Each track module of our underwater crawler hangs on two upright posts of the centre frame, 566 mm apart. Please design the piece on the post that the module bolts to.

The post is a stainless tube, 20 × 40 mm with 2 mm walls, its 40 mm side facing the module. The piece is fixed to it permanently. Five millimetres separate the post from the module's flat bearing face, which runs from 56 to 195 mm above the ground. That face has four M8 threads, 31 mm fore and aft of the post's centreline, at heights of 84 and 124 mm. The screws have 13 mm hexagon heads and are driven from the frame's side.

With one track at full torque, each post passes 1,400 N fore and aft and 820 N vertically. The track's middle lies 50 mm beyond the joint. Expect sea water, in which zinc anodes on the centre frame protect its stainless steel, and a need for 160 pieces a year.

A 5 mm plate fills the gap. In 304 it welds to the post and is passivated with the frame. Passivation alone would not keep 304 from pitting in the crevices against post and module; the frame's zinc anodes do that, through the weld, as long as they are renewed in time. Laser cutting gives outline and holes together.

The screws lie outside the 40 mm post, so the plate has ears: 80 mm wide and 62 mm high, centred at 104 mm. A screw at 31 mm leaves 3.5 mm between the corner of its head and the post. The holes are 9 mm.

A 40 mm stem runs from 56 to 195 mm, so the plate backs the module's face over its full height and has a long weld to the post.

The vertical load makes 820 × 50 = 41,000 N mm, which pulls about 510 N on each of two screws. Over the 11 mm from post to screw, half an ear sees 510 × 11 / 129 = 43 MPa. The fore-and-aft pull has the same lever, but the two posts share it as a push and a pull of 2 × 1,400 × 50 / 566 = 250 N. Radii of 6 mm ease the corners between stem and ears.

The part in build123d (millimetres):

```python
"""Post flange."""

from build123d import *

BAR_W = 40
BAR_BOTTOM = 56
BAR_TOP = 195
FLANGE_W, FLANGE_H, FLANGE_Z, FLANGE_T = 80, 62, 104, 5  # where a module is bolted to a post
MOUNT_BOLTS = [(y, FLANGE_Z + z) for y in (-31, 31) for z in (-20, 20)]
CLEAR = {3: 3.4, 4: 4.5, 5: 5.5, 6: 6.6, 8: 9, 10: 11}  # clearance holes, ISO 273


def mount_outline():
    """A stem with an ear on each side; y is the height above the floor."""
    with BuildSketch() as outline:
        with Locations((0, (BAR_BOTTOM + BAR_TOP) / 2)):
            Rectangle(BAR_W, BAR_TOP - BAR_BOTTOM)
        with Locations((0, FLANGE_Z)):
            RectangleRounded(FLANGE_W, FLANGE_H, 8)
        fillet([v for v in outline.vertices() if abs(abs(v.Y - FLANGE_Z) - FLANGE_H / 2) < 0.01 and abs(abs(v.X) - BAR_W / 2) < 0.01], 6)
    return outline.sketch


with BuildPart() as flange:
    extrude(mount_outline(), FLANGE_T)
    with Locations(*MOUNT_BOLTS):
        Hole(CLEAR[8] / 2)

result = flange.part
```
